The protective-earth contact of a 10 A cable plug must reach past the housing screw to a terminal behind it. From the recess floor it projects 15 mm forward, 4 x 2 mm and on edge, and it enters from behind through a slot of 1.9 x 4.2 mm in a 3 mm wall. An insulating tube round the housing screw fills the space from 7.8 to 12.8 mm behind the floor and reaches 2.5 mm to one side of the blade's middle plane; on that side a wall stands at 4.7 mm, and on the other a wall beside the terminal at 1.6. The M3 wire screw sits 17.3 behind the floor and 1.55 to the tube's passing side, parallel to the blade's 4 mm side, with its 6.2 mm wide washer landing 5.9 above the blade's centreline. Expect 50 N along the blade, 0.5 N·m on the screw and 500,000 pieces a year.

Between tube and wall there are 2.2 mm for the tail to pass, and that decides the shape. The tail is folded square from the blade and runs through as a strip 1.95 mm wide, 0.2 mm clear of the tube. At 2 mm thick that is 3.9 mm², or 2.6 A/mm² at 10 A. Behind the tube it widens to 6.2 mm under the washer, with four M3 threads through its thickness.

One piece of half-hard C260 brass strip, cut and folded in a progressive die and nickel plated, avoids any joint in the earth path. The inside bend radius is 1.6 mm, and the inner corner behind the tube has a 2.6 mm radius.

The root is 4.6 mm wide and presses into the 4.2 mm slot. The front of the fold meets the back of the wall and stops a forward pull; the neck ends 7.7 mm behind the floor, so the tube backs it 0.1 mm further on.

The part in CadQuery (millimetres):

```python
"""Earth blade. Its long tail passes the cover screw, to a terminal behind it.

x runs forward from the recess floor, y up from the blade's centreline to the terminal,
and z from the blade's middle plane to the side on which the tail passes the tube.
"""

from math import radians, sqrt, tan
import cadquery as cq

GAP = 0.2
RECESS_DEPTH = 17
BLADE_W, BLADE_T = 4, 2
EARTH_REACH = 15
CONTACT_WALL = 3
TERMINAL_SCREW = (3, 5.5, 0.5, 5.5, 2)  # SEMS, with a captive clamp washer
WASHER_L = 5.8
SCREW_X = -27.3
NUT_BOSS_D = 7.8
TIP_CUT, TIP_ANGLE = 0.5, 20
ROOT_W = 4.6
ROOT_RAMP = 0.8
BEND_R = 1.6
CORNER_R = 0.5
LANE_STEP = 0.1
EARTH_FOLD, EARTH_NECK, EARTH_BAY = ROOT_W / 2, (-CONTACT_WALL, -7.7), (5.3, 2.6)  # round the screw tube
PAD = 6.2  # width of the tail's end and of the washer over it: a core of 1.5 mm2 lies straight beside the screw
EARTH_OUT = 1.55
EARTH_PAD_X = SCREW_X + RECESS_DEPTH - NUT_BOSS_D / 2 - GAP - WASHER_L / 2
LANE_IN = BLADE_T / 2 + BEND_R  # from a blade's middle plane to the end of its fold
EARTH = (EARTH_REACH, EARTH_FOLD, EARTH_NECK, (EARTH_PAD_X, EARTH_OUT), EARTH_BAY, 1)


def blade_outline(reach, fold, neck):
    """Corners (x, y) of a blade, from the front of its neck round the tip to the rear of its neck."""
    half, root = BLADE_W / 2, ROOT_W / 2
    edge = [(reach, half - TIP_CUT), (reach - TIP_CUT / tan(radians(TIP_ANGLE)), half), (0, half), (-ROOT_RAMP, root)]
    # the neck itself is the shoulder
    return [*edge[::-1], *((x, -y) for x, y in edge), (neck[1], -root), (neck[1], fold)]


def tail_outline(neck, pad, bay):
    """Corners (x, distance from the blade's middle plane) of a folded tail, from the rear of the neck to its front."""
    near, far, end, lane = pad[1] - PAD / 2, pad[1] + PAD / 2, pad[0] - PAD / 2, LANE_IN + LANE_STEP
    return [(neck[1], LANE_IN), (neck[1], lane), (neck[1] - bay[0], lane), (neck[1] - bay[0], near),
            (end, near), (end, far), (neck[0], far), (neck[0], LANE_IN)]


def blade(reach, fold, neck, pad, bay, side):
    """An IEC 60320 blade of 4 x 2 whose tail is folded square toward +z or -z and tapped M3, with four threads."""
    part = (
        cq.Workplane("XY")
        .polyline(blade_outline(reach, fold, neck))
        .close()
        .extrude(BLADE_T / 2, both=True)
        .edges("|Z")
        .edges("not (>X or (<X and >Y))")
        .fillet(CORNER_R)
    )
    # bevels that open the socket
    t, bevel = BLADE_T / 2, reach - TIP_CUT / tan(radians(TIP_ANGLE))
    profile = (
        cq.Workplane("XZ")
        .polyline([(neck[1], -t), (bevel, -t), (reach, TIP_CUT - t), (reach, t - TIP_CUT), (bevel, t), (neck[1], t)])
        .close()
        .extrude(ROOT_W, both=True)
    )
    part = part.intersect(profile)

    # fold
    outer, diagonal = BEND_R + BLADE_T, sqrt(0.5)
    bend = (
        cq.Workplane("YZ", origin=(neck[1], fold, LANE_IN))
        .moveTo(0, -outer)
        .threePointArc((outer * diagonal, -outer * diagonal), (outer, 0))
        .lineTo(BEND_R, 0)
        .threePointArc((BEND_R * diagonal, -BEND_R * diagonal), (0, -BEND_R))
        .close()
        .extrude(neck[0] - neck[1])
    )

    # terminal
    tail_y = fold + BEND_R + BLADE_T
    tail = (
        cq.Workplane("XZ", origin=(0, tail_y, 0))
        .polyline(tail_outline(neck, pad, bay))
        .close()
        .moveTo(*pad)
        .circle(TERMINAL_SCREW[0] / 2)
        .extrude(BLADE_T)
    )
    bay_corner = (neck[1] - bay[0], tail_y - BLADE_T / 2, LANE_IN + LANE_STEP)
    tail = tail.edges("|Y").edges(cq.selectors.NearestToPointSelector(bay_corner)).fillet(bay[1])
    tail = tail.edges("|Y").edges("<Z or >Z").fillet(CORNER_R)

    part = part.union(bend).union(tail)
    return part.mirror("XY") if side < 0 else part


result = blade(*EARTH)
```
